Each 20 mm ball screw of a laser cutter turns in a bearing pair, which must be held in its mount. The same part carries the rubber ring that stops the nut. Datum: the screw's axis and the exposed face of the bearing's outer ring.

1. Bearing: outer ring 32 outside; the turning inner ring reaches 20.4 diameter.
2. Mount: its front face lies 0.5 behind the datum face and extends 26 to each side of the axis. It has four M4 threads at ±17.5, ±17.5.
3. Rubber ring: 22 bore, 34 outside, 23 long. It must be centred and stand 20 proud.
4. Screw thrust: about 2,000 N at peak, either way.
5. Use no more than 10 mm of the screw's length.
6. Three per machine, 360 a year.

The cap must press on the outer ring alone. Because the ring stands 0.5 mm proud of the mount, a flat cap touches the ring first and keeps all its screw force there. The 26 mm bore leaves a 3 mm lip on the ring and clears the turning inner ring by 2.8 mm.

It is a 50 x 50 x 8 mm square, milled from 6061-T6 and black anodised. It stays 1 mm inside the mount's sides. Four 4.5 mm holes share the thrust, 500 N per M4 screw.

A recess 34 mm wide and 3 mm deep centres the rubber ring, which then stands the required 20 mm proud. A 0.5 mm lead-in helps it enter. Below the recess 5 mm of metal remains. When the nut strikes the rubber, the force pushes the cap towards the bearing, not against its screws.

The part in CadQuery (millimetres):

```python
"""Bearing cap."""

import cadquery as cq

CLEARANCE = {3: 3.4, 4: 4.5, 5: 5.5, 6: 6.6, 8: 9}
LEAD_IN = 0.5
CAP_R = 4
CAP_T = 8
BUFFER_SEAT = 3

# 20 x 20 screw, 7002 pair, 6002, 750 W motor with an 80 flange
pair = (15, 20.4, 32, 18)
buffer = (34, 20)
tower = 26
cap_holes = 35

# clamps the outer rings, and stays clear of the mount
cap = (
    cq.Workplane("YZ")
    .rect(2 * (tower - 1), 2 * (tower - 1))
    .extrude(-CAP_T)
    .edges("|X")
    .fillet(CAP_R)
    .faces("<X")
    .workplane(origin=(-CAP_T, 0, 0))
    .cboreHole(pair[2] - 6, buffer[0], BUFFER_SEAT)
)
cap = cap.faces("<X").edges(cq.selectors.RadiusNthSelector(-1)).chamfer(LEAD_IN)
cap = (
    cap.faces("<X")
    .workplane(origin=(-CAP_T, 0, 0))
    .rarray(cap_holes, cap_holes, 2, 2)
    .hole(CLEARANCE[4])
)

result = cap
```
